A battery pack inside a seismometer's glass sphere must not rattle, since the sensor beside it would record every knock. This part fills the gap between the pack and the deck above it.

Datum: the sphere's vertical axis at the deck's underside.

- Pack: a ring, 190 mm outside and 110 mm inside, 2.8 kg. Its top lies 3.5 mm below the deck.
- Three spacers, 8 mm across flats, stand on a 100 mm radius.
- Two wire grommets stick out 1.5 mm below the deck and are 13 mm across: one on the axis, one 75 mm from it.

The air inside is dry and near 2 °C for a year. Deck and pack are taken apart between deployments, and nothing loose may fall into the sensor. Six a year.

The gap is 3.5 mm and varies with the pack's wrapping, so the filler has to be springy. I take 5 mm foam sheet, which the deck squeezes by 1.5 mm as its screws are tightened. That holds the pack down without a strap.

The sheet is self-adhesive and sticks to the deck, so it lifts away with it and cannot drop onto the sensor.

The disc is 190 mm across. It reaches the pack's rim and just stays inside the spacers, whose corners can come within 95.4 mm of the axis.

Two 15 mm holes, one in the centre and one at 75 mm, clear the grommets by 1 mm all round, so the foam lies flat and the wires run free.

A laser cuts outline and holes in one pass. For six a year, a cutting die would not pay.

The model, in CadQuery:

```python
"""OBS pad, drawn unsqueezed. z = 0 is its lower face, on the pack; the deck's underside is at z = 5."""

import math
import cadquery as cq

GROMMET_D = 13
PAD_T = 5
OBS_PACK = (190, 110)


def polar(r, angle):
    return r * math.cos(math.radians(angle)), r * math.sin(math.radians(angle))


OBS_WAYS = [(0, 0), polar(sum(OBS_PACK) / 4, 0)]
d = OBS_PACK[0]
ways = OBS_WAYS

result = (
    cq.Workplane("XY")
    .circle(d / 2)
    .pushPoints(ways)
    .circle((GROMMET_D + 2) / 2)
    .extrude(PAD_T)
)
```
